Bearing bush for the rocking cradle of a crimper's load cylinder, 80 a year.

A steel cheek of the cradle, 10 mm thick, has a 13 mm bore. A fixed steel journal of 9.96 mm reaches into it from outside. Counting from the cheek's outer face, the journal ends 9.5 mm inward, with a 0.5 mm chamfer. The top plate stands 1 mm outward and the cheek must not rub on it, yet side play should stay near 0.1 mm.

The cylinder pushes with 5.5 kN, shared by two bushes, so each carries 2.75 kN square to its axis. The cradle rocks through only 5.4 degrees when the rolls are opened or closed, and otherwise stands still under load. There is no grease nipple here, and spin finish and wash water get everywhere.

High pressure and a slow, short swing call for a plain bush. The journal bears on about 6.6 mm of length once groove and chamfers are taken off, so the pressure is 2745/(10 x 6.6) = 42 N/mm². I choose aluminium bronze CuAl10, which is strong enough for that and resists the wet. The bush is turned from bar.

- **Body:** 10 mm long like the cheek, and 13.04 mm outside, so it is held by a press fit.
- **Bore:** turned to 10.04 mm, because pressing in closes it to about 10 mm.
- **Groove:** 3 mm wide round the middle of the bore, it stores the grease put in at assembly, as none can be pumped in later.
- **Flange:** 18 mm across and 0.9 mm thick. It fills the 1 mm beside the cheek down to 0.1 mm and keeps steel off steel.

The part in FreeCAD (millimetres):

```python
"""Trunnion bush."""

import FreeCAD as App
import Part
from FreeCAD import Vector

PRESS = 0.04
BUSH_GROOVE = (3, 0.5)
TRUNNION_D = 10
TRUNNION_BUSH = (13, 10, 18, 0.9)
SIDES = (-1, 1)


def oblong(u0, u1, v0, v1):
    return [(u0, v0), (u1, v0), (u1, v1), (u0, v1)]


def turn(profile):
    """Revolves a profile of (diameter, z) corners about z; a third number chamfers that corner."""
    corners = [Vector(p[0] / 2, 0, p[1]) for p in profile]
    points = []
    for i, p in enumerate(profile):
        corner = corners[i]
        if len(p) == 3:
            size = p[2]
            before = corners[i - 1] - corner
            after = corners[(i + 1) % len(corners)] - corner
            points.append(corner + before * (size / before.Length))
            points.append(corner + after * (size / after.Length))
        else:
            points.append(corner)
    face = Part.Face(Part.makePolygon(points + points[:1]))
    return face.revolve(Vector(0, 0, 0), Vector(0, 0, 1), 360)


def bush_groove(length):
    return [(side * BUSH_GROOVE[0] - length) / 2 for side in SIDES]


def flanged_bush(bore, d, length, flange, flange_t):
    """The bore closes to size as the bush is pressed in."""
    bush = turn([(bore + PRESS, -length, 0.3), (d + PRESS, -length, 0.5), (d + PRESS, 0), (flange, 0), (flange, flange_t), (bore + PRESS, flange_t, 0.3)])
    return bush.cut(turn(oblong(bore - 1, bore + 2 * BUSH_GROOVE[1], *bush_groove(length))))


result = flanged_bush(TRUNNION_D, *TRUNNION_BUSH)
Part.show(result)
```
